- Job: join one rear drive of a power wheelchair to its welded frame.
- Datum: the wheel axle's line; x rearward, z up.
- Outer face: an axle housing with an 84 mm flange and a 51.95 mm spigot, which passes through into the gearbox.
- Inner face: the 80 mm gearbox. Four M6 screws on a 66 mm circle, at 45° to the axes, draw housing and gearbox together.
- Frame rail: lies against the outer face, z -54 to -14, and ends at x -52.
- Cross members meet the inner face: a 20 mm tube centred at x -75 and a 30 mm tube at x 75, both with their tops at z 56.
- A 20 mm wide bracket for the bodywork meets the inner face at x 46, from z 44 upward.
- Another frame tube limits the front to x -125.
- Load: 720 N at the wheel, 58 mm outside the plate, and 60 N m of braking torque.
- 1,000 a year.

The wheel's offset twists this piece by 720 N × 58 mm = 42 N m, so I use 6 mm S235 plate, which welds readily to rail and tubes. It overlaps the rail by 66 mm and rises 6 mm above the tubes to leave room for their welds.

Housing and gearbox centre each other. The plate's bore is therefore 52.2 mm, clear of the spigot, and the plate is only clamped between them. Braking puts 60 / (4 × 0.033) = 455 N on each screw.

A laser cuts the outline, the bore and a 46 × 32 mm window. The four 6.6 mm screw holes leave only 3.6 mm of metal to the bore, less than the plate's thickness, so they are drilled. Outer corners are rounded to 8 mm. The front edge stops at x -118, 7 mm short of the next tube. The plate is flat and symmetrical through its thickness, so one piece serves both sides.

The model, in CadQuery:

```python
"""Motor plate, drawn flat: x runs rearward and y up, from an origin on the floor, 120 mm below the wheel axle."""

import cadquery as cq

WHEEL_R = 120
CLEAR = {2.5: 2.9, 3: 3.4, 4: 4.5, 5: 5.5, 6: 6.6, 8: 9}
FRAME_Z = 66
BAY_Z = 176
PLATE = 6
HOUSING_PCD = 66

outline = [(-118, FRAME_Z), (30, FRAME_Z), (94, 138), (94, BAY_Z + 6), (-94, BAY_Z + 6), (-118, 112)]

holes = (
    cq.Workplane("XY", origin=(0, WHEEL_R, 0))
    .circle(52.2 / 2)
    .polarArray(HOUSING_PCD / 2, 45, 360, 4)
    .circle(CLEAR[6] / 2)
    .extrude(PLATE)
)

window = (
    cq.Workplane("XY", origin=(-68, 131, 0))
    .rect(46, 32)
    .extrude(PLATE)
    .edges("|Z")
    .fillet(12)
)

result = (
    cq.Workplane("XY")
    .polyline(outline)
    .close()
    .extrude(PLATE)
    .edges("|Z")
    .fillet(8)
    .cut(holes)
    .cut(window)
)
```
